A scrubbing roller's tube is turned by a short shaft that it slides onto, and lifted off by hand for cleaning. Design the piece in the tube's driven end. Depths run inward from the tube's end face.

- Tube: aluminium, 40 outside, 36 bore.
- Shaft: hexagon 14 across flats from 21 to 39 deep, then a 10 mm round nose that ends at 43.
- A fixed bearing housing, 26 across, enters the tube to 20 deep. Its flange, 38 across, faces the tube 3 mm outside the end. The turning roller must never touch either.
- Torque: 1.1 N m, 2.2 at peak, at 640 rpm.
- Dirty water must not get into the tube.
- Two per machine, 4,000 a year.

The socket is blind, so the same wall keeps water out of the tube and stops the roller endways. Its floor lies 43.6 deep, 0.6 beyond the shaft's nose. The plug's 2 mm flange leaves 1 mm to the housing's flange, so at least 0.4 remains when the floor touches the nose.

It is turned from 6061-T6 and anodised against the wet. The body is 35.8 across and 46 long, which leaves 0.1 all round for adhesive in the tube. Over that area 2.2 N m is a shear of only about 0.02 MPa.

The mouth is bored 28 wide and 22 deep from the tube's end, 1 mm clear of the housing all round. Below it a 14 mm hole is broached to a hexagon of 14.2 across flats, 18 long, with a chamfer that guides the shaft in. The round hole runs 3.6 further, which gives the broach's chips somewhere to go.

The model, in CadQuery:

```python
"""Drive plug. z runs outward along the roller's axis from its middle; the tube's end face lies at z = 253, so a depth is 253 - z."""

import math
import cadquery as cq

TUBE_D = 40
TUBE_X = 253
DRIVE_HEX = 14
SOCKET_FLOOR, SOCKET_HEX = 209.4, (213, 231)  # the plug's blind socket; its floor stops against the shaft's nose, which keeps the roller off the bearing housing
DRIVE_PLUG = [(0, 207), (17.3, 207), (17.9, 207.6), (17.9, TUBE_X), (TUBE_D / 2, TUBE_X), (TUBE_D / 2, 255), (14.5, 255), (14, 254.5), (14, SOCKET_HEX[1]), (8.4, SOCKET_HEX[1]),
              (7, SOCKET_HEX[1] - 1.4), (7, SOCKET_FLOOR), (0, SOCKET_FLOOR)]

hexagon = (
    cq.Workplane("XY", origin=(0, 0, SOCKET_HEX[0]))
    .polygon(6, (DRIVE_HEX + 0.2) / math.cos(math.radians(30)))
    .extrude(SOCKET_HEX[1] - SOCKET_HEX[0])
)

plug = (
    cq.Workplane("XZ")
    .polyline(DRIVE_PLUG)
    .close()
    .revolve(360, (0, 0, 0), (0, 1, 0))
    .cut(hexagon)
)

result = plug
```
